On each side of a six-wheeled delivery robot, a rocking arm carries a hub motor behind its pivot and a caster ahead of it. All places are given from the motor's axle, along the arm and square to it. The fixed 12 mm pivot pin lies 95 mm ahead and 26.5 up, in flanged bushes of 14 mm outside. A damper's eye, 16 mm round and 9.8 wide, turns on an 8 mm pin 12 ahead and 31.5 up; the damper leaves upward, and its spring seat passes low over the arm's rear end. A fixed pin with a 15 mm rubber sleeve, 42 ahead and 12.5 up, must stop the arm after 5.2 degrees each way. The motor's 16 mm shaft has flats 14 apart, is clamped from below, and reacts 12 N·m. The caster's steel arm bolts to the front face, 108 ahead, with four M6, 16 by 13 mm apart, the lower pair 1.5 up. The tyre carries up to 165 N, and a shock can push the caster up with 400 N, at most 100 mm ahead of the pivot. There are 41 mm between the chassis and the hub. Yearly need: 4,000.

Bores, slot, pocket and threads all have to keep their places to one another, so I mill the arm from one piece of 6061-T6 bar, to 30 mm wide and 50 high. Strength doesn't set these sizes. At the pivot's bore the shock of 400 N × 100 mm makes 40 N·m on some 9,500 mm³, or 4 MPa.

The stop is a plain 25 mm hole round the 15 mm sleeve. Its 5 mm of play, 55 mm from the pivot, gives the 5.2 degrees both ways with no further part.

The shaft lies in a slot 16.1 wide and 13.5 deep. Its lower flat stands 0.5 mm proud, so the clamp presses on the shaft and not on the arm. Four M6 threads beside the slot hold it.

A pocket 10.2 mm wide takes the damper's eye between two walls, and the 7.97 mm bore grips its pin. Behind the axle the top is 5 mm lower, under the spring's seat.

The part in CadQuery (millimetres):

```python
"""Swing arm. About the middle of its underside, at the axle. The damper's eye lies in the pocket, and the caster's arm is screwed to the nose."""

import cadquery as cq

SIDES = (1, -1)  # the two sides of the arm's middle


def both(*points):
    """Each point and its mirror image across the arm."""
    return [(side * p[0], *p[1:]) for p in points for side in SIDES]


def four(x, y, at=(0, 0)):
    return [(at[0] + i * x, at[1] + j * y) for j in (-1, 1) for i in SIDES]


AXLE_D = 16
AXLE_FLATS = 14
ARM_W = 30
ARM_H = 50
ARM_NOSE = -108
ARM_TAIL = 24
AXLE_SINK = 6.5
LEAD_IN = 0.5
TAIL_STEP = 5  # behind the axle the arm is so much lower, under the damper's spring seat
ARM_PIVOT, ARM_BUFFER, ARM_EYE = (-95, 33), (-42, 19), (-12, 38)  # along the arm, and above its underside
NOSE_SCREWS = both((8, 8), (8, 21))  # across the arm, and above its underside
PIVOT_BUSH = (12, 14, 20, 13)
BUFFER_HOLE = 25
EYE_BORE = 7.97
AXLE_SCREWS = four(8, 14)
EYE_POCKET = (31, 10.2, 21.5)
POST_TAP = 14

AXLE_SLOT = (AXLE_D + 0.1, AXLE_SINK + AXLE_FLATS / 2)

# the arm's side view, with the pivot and eye bores
arm = (
    cq.Workplane("YZ", origin=(-ARM_W / 2, 0, 0))
    .polyline(
        [
            (ARM_NOSE, 0),
            (-AXLE_SLOT[0] / 2, 0),
            (-AXLE_SLOT[0] / 2, AXLE_SLOT[1]),
            (AXLE_SLOT[0] / 2, AXLE_SLOT[1]),
            (AXLE_SLOT[0] / 2, 0),
            (ARM_TAIL, 0),
            (ARM_TAIL, ARM_H - TAIL_STEP),
            (0, ARM_H - TAIL_STEP),
            (0, ARM_H),
            (ARM_NOSE, ARM_H),
        ]
    )
    .close()
    .moveTo(*ARM_PIVOT)
    .circle(PIVOT_BUSH[1] / 2)
    .moveTo(*ARM_EYE)
    .circle(EYE_BORE / 2)
    .extrude(ARM_W)
    .faces("<X or >X")
    .edges("%CIRCLE")
    .chamfer(LEAD_IN)
)

# buffer hole
arm = arm.cut(cq.Workplane("YZ").moveTo(*ARM_BUFFER).circle(BUFFER_HOLE / 2).extrude(ARM_W, both=True))

# pocket for the damper's eye
arm = (
    arm.copyWorkplane(cq.Workplane("XY", origin=(0, ARM_EYE[0], ARM_H)))
    .slot2D(*EYE_POCKET[:2], angle=90)
    .cutBlind(-EYE_POCKET[2])
)

# axle screws, from the underside
arm = (
    arm.copyWorkplane(cq.Workplane("XY"))
    .pushPoints(AXLE_SCREWS)
    .circle(6 / 2)
    .cutBlind(POST_TAP)
    .copyWorkplane(cq.Workplane("XY"))
    .pushPoints(AXLE_SCREWS)
    .circle(5 / 2)
    .cutBlind(POST_TAP + 3)
)

# nose screws
nose = cq.Workplane("XZ", origin=(0, ARM_NOSE, 0))
arm = (
    arm.copyWorkplane(nose)
    .pushPoints(NOSE_SCREWS)
    .circle(6 / 2)
    .cutBlind(-POST_TAP)
    .copyWorkplane(nose)
    .pushPoints(NOSE_SCREWS)
    .circle(5 / 2)
    .cutBlind(-(POST_TAP + 3))
)

result = arm
```
